The thinnest section of a telescopic antenna slides through a 2.2 mm hole in the tube below it and carries a nylon cap by which the user pulls it. Its foot is soldered into a brass cup of 2.1 mm bore, 8 mm deep; measured from that foot, the tube's mouth lies at 338 mm when closed, and the cap, with a plain 1.9 mm hole 8 mm deep, should stop about 4 mm above it. With 347 mm standing out, the tip is pushed sideways with up to 0.8 N and must spring back straight, and the cap must stay on under 48 N. Yearly need: 60,000, for dry rooms.

The holes at both ends ask for 2 mm wire. The side push gives 0.8 x 0.347 = 0.28 N m, or about 350 MPa in that section, so spring steel is chosen because it returns straight. Nickel plating protects it and looks clean.

The rod is 350 mm long: 342 mm to the cap's lower end and 8 mm inside it. The upper end is turned to a barb. A cone 3 mm long narrows from 2 mm to 0.6 mm and finds the hole, and behind it a neck of 1.4 mm diameter and 1.2 mm length leaves a sharp step that bites into the nylon when the cap is pulled. Below the neck, 3.8 mm of full diameter sits in the cap 0.1 mm tight and keeps it straight.

The part in FreeCAD (millimetres):

```python
"""Inner rod."""

import FreeCAD as App
import Part
from FreeCAD import Vector

INNER_D, TIP_TOP = 2, 430
CAP_L = 14
BARB_L, BARB_TIP, BARB_NECK, BARB_NECK_L = 3, 0.6, 1.4, 1.2
SOCKET_FLOOR = 11
FOOT_PLUG_L = 21
SLIDER_BODY = 21
CAP_GRIP = 8
LARGE_FOOT = SOCKET_FLOOR + FOOT_PLUG_L
MIDDLE_FOOT = LARGE_FOOT + SLIDER_BODY
INNER_FOOT = MIDDLE_FOOT + SLIDER_BODY
INNER_L = TIP_TOP - CAP_L + CAP_GRIP - INNER_FOOT

shaft = Part.makeCylinder(INNER_D / 2, INNER_L - BARB_L - BARB_NECK_L)
neck = Part.makeCylinder(
    BARB_NECK / 2, BARB_NECK_L, Vector(0, 0, INNER_L - BARB_L - BARB_NECK_L)
)
barb = Part.makeCone(
    INNER_D / 2, BARB_TIP / 2, BARB_L, Vector(0, 0, INNER_L - BARB_L)
)
rod = shaft.multiFuse([neck, barb])

result = rod
Part.show(result)
```
